- Closes the upper end of a lamp tower's mast and carries the head plate.
- Datum: the head plate's underside, on the mast's axis.
- Mast: aluminium 6061 tube, 100 x 3 mm, sawn square, ending 6 mm below the datum.
- Head plate: 6 mm aluminium with four holes for M6 screws on a 70 mm circle, at 45 degrees to its axes.
- Three cables of 4 to 6 mm come up the mast and leave through a silicone grommet in the head plate's middle. Its 23 mm flange hangs 2 mm below the datum.
- During assembly, plates with 105 mm holes are lowered over the mast from above. The lowest already carries a silicone seal with a 99 mm bore. Nothing may catch the plates or cut the seal.
- Load: a 120 N sideways push on the head, up to 126 mm above the datum.
- Warm and dry, in UV-C light.
- One per robot, 400 a year.

The joint to the mast has to be permanent and nearly flush, so this is a turned plug in the mast's own alloy, welded in.

A 93.6 mm spigot enters the tube by 10 mm. It has 0.4 mm of play on the 94 mm bore because raw tube isn't round, and a jig centres it for welding. Above it, a 6 mm rim matches the tube's 100 mm. The rim's lower corner is chamfered by 2 mm, which makes a groove for the weld. The seam lies mostly inside the outline, and the 105 mm holes pass over what stands proud. The seal has to stretch over it, so spatter and sharp ripples are dressed off first. A 0.5 mm chamfer narrows the rim's top to 99 mm, where the seal starts.

The push gives 15 N m at the plate, about 150 N in each of two screws. M6 threads in 16 mm of aluminium hold that easily, so no inserts are needed. They are tapped in a jig after turning.

A 30 mm bore passes the cables and clears the grommet's flange, and its lower edge is chamfered so that they don't chafe.

The part in build123d (millimetres):

```python
"""Mast top."""

from build123d import *

MAST_D = 100
MAST_WALL = 3
TUBE_PLAY = 0.4  # on the raw tube; the welding jig centres it
MAST_SPIGOT = MAST_D - 2 * MAST_WALL - TUBE_PLAY
MAST_PLUG_T, MAST_PLUG_RIM, MAST_PLUG_PCD, MAST_WAY = 16, 6, 70, 30
WELD_GROOVE = 2


def ring_of(radius, count, start=0):
    return [Rot(0, 0, start + 360 * k / count) * Pos(radius, 0) for k in range(count)]


MAST_PLUG_HOLES = ring_of(MAST_PLUG_PCD / 2, 4, 45)


def turned(*profile):
    """A solid of revolution about z from (radius, z) corners; a third number chamfers that corner."""
    with BuildPart() as part:
        with BuildSketch(Plane.XZ) as half:
            Polygon(*[corner[:2] for corner in profile], align=None)
            for radius, z, *size in profile:
                if size:
                    chamfer(half.vertices().sort_by_distance((radius, z, 0))[0], size[0])
        revolve(axis=Axis.Z)
    return part.part


spigot = MAST_SPIGOT / 2
with BuildPart() as plug:
    add(turned((MAST_WAY / 2, -MAST_PLUG_T, 1), (spigot, -MAST_PLUG_T, 1), (spigot, -MAST_PLUG_RIM), (MAST_D / 2, -MAST_PLUG_RIM, WELD_GROOVE),
               (MAST_D / 2, 0, 0.5), (MAST_WAY / 2, 0)))
    with Locations(*MAST_PLUG_HOLES):
        Hole(6 / 2)

result = plug.part
```
